- Joins the tilting carrier of a glass lifter to its hanging head. There is one pin on each side.
- Along the pin, from the first cheek's outer face: cheek 0 to 15 mm, bronze bush 16 to 41 mm, cheek 42 to 57 mm. All bores are 35 mm.
- The pin must stay still in the cheeks and turn in the bush. A 6 mm keeper plate lies on the face at 57 mm, its straight edge 12.8 mm behind the axis when the pane is upright.
- Load: up to 46 kN with the pane upright, on the pin's underside. With the pane flat it is far smaller.
- The bush needs grease from an M6 nipple, reached at the keeper's end.
- Outdoor use, 40 a year.

The pin is a beam between two cheeks. Each takes 23 kN, and the moment at the middle is 23 × (21 - 6.25) = 340 N m. On a diameter of 34.92 mm that is 81 MPa, low for heat-treated 42CrMo4. The 0.08 mm of play lets the pin slide in by hand.

It is 71 mm long, 14 mm more than the fork. In that tail a slot 6.4 mm wide and 5 mm deep takes the keeper, which stops the pin turning and sliding.

An M6 thread in the tail takes the nipple. A 5 mm bore leads from it to a 3 mm cross hole at the middle of the bush. That hole faces forward, a quarter turn from the heavy load, so grease can enter.

The pin is turned and parted off, its slot milled and its grease way drilled. A 1.5 mm chamfer leads it in, and it is blackened.

The part in CadQuery (millimetres):

```python
"""Pivot pin."""

import cadquery as cq

PIVOT_D = 35
CHEEK_T = 15
TONGUE_T = 25
PIVOT_GAP = 1
FORK = TONGUE_T + 2 * PIVOT_GAP + 2 * CHEEK_T
PIN_PLAY = 0.08
KEEPER_T = 6
KEEPER_BITE = 5
KEEPER_SLOT, PIN_TAIL = KEEPER_T + 0.4, 14

keeper_slot = cq.Workplane(origin=(PIVOT_D / 2 - KEEPER_BITE, 0, FORK)).box(
    PIVOT_D / 2 + KEEPER_BITE, PIVOT_D, KEEPER_SLOT, centered=(False, True, False)
)
grease_way = cq.Workplane("YZ", origin=(-PIVOT_D / 2, 0, FORK / 2)).circle(3 / 2).extrude(16)

pin = (
    cq.Workplane()
    .circle((PIVOT_D - PIN_PLAY) / 2)
    .extrude(FORK + PIN_TAIL)
    .faces("<Z")
    .edges()
    .chamfer(1.5)
    .cut(keeper_slot)
    # M6 thread, its 5 mm core drilled on to the grease way
    .faces(">Z")
    .workplane(origin=(0, 0, 0))
    .cboreHole(5, 6, 8, FORK / 2 + PIN_TAIL + 3)
    .cut(grease_way)
)

result = pin
```
